Two of these flanks, 10 a year, form the sides of a box in which a key holder, 146 x 37.4 x 11.5 mm, is dropped and slides to a window 76.2 mm wide and 50.8 mm high. From the corner where front panel and shelf meet, the box's back board stands 128 mm behind the panel and 50.8 mm high, its roof lies 104 mm up and ends 108 mm back, and a sloping floor rises between the flanks at 21° to the top of the back board. The holder comes in from behind, 86 mm up, held by two fingers whose tips stop 132 mm from the panel and then open to 30 mm above and below its middle; the load is the holder's 1 N at most.

With 1 N to carry, the flank is a matter of outline. It is 6 mm MDF, laser-cut and painted, and the board's thickness gives an edge wide enough to glue the back and the roof to.

The outline is an L. Its lower part runs back the full 128 mm and is 50.8 mm high, so it closes the sloping floor along its whole length and ends level with the back board. The upper part rises to 104 mm under the roof but stops 108 mm from the panel. That step leaves the way in over the back board open.

It also keeps the roof 24 mm ahead of the fingertips. When they open, the upper finger rises to 116 mm, above the roof's underside, and would strike a roof that ran more than 24 mm farther back. One as deep as the lower part, 128 mm, would clear the tips by only 4 mm. The outline has no left or right, so one cut shape serves both flanks.

CAD program (CadQuery, mm):

```python
"""Outlet side."""

import cadquery as cq

INCH = 25.4
PANEL = 6
OUTLET = (3 * INCH, 2 * INCH)
OUTLET_DEPTH = 128
HOOD = (108, 104)
OUTLET_SIDE = [(0, 0), (OUTLET_DEPTH, 0), (OUTLET_DEPTH, OUTLET[1]), (HOOD[0], OUTLET[1]), HOOD, (0, HOOD[1])]

side = cq.Workplane("XY").polyline(OUTLET_SIDE).close().extrude(PANEL)

result = side
```
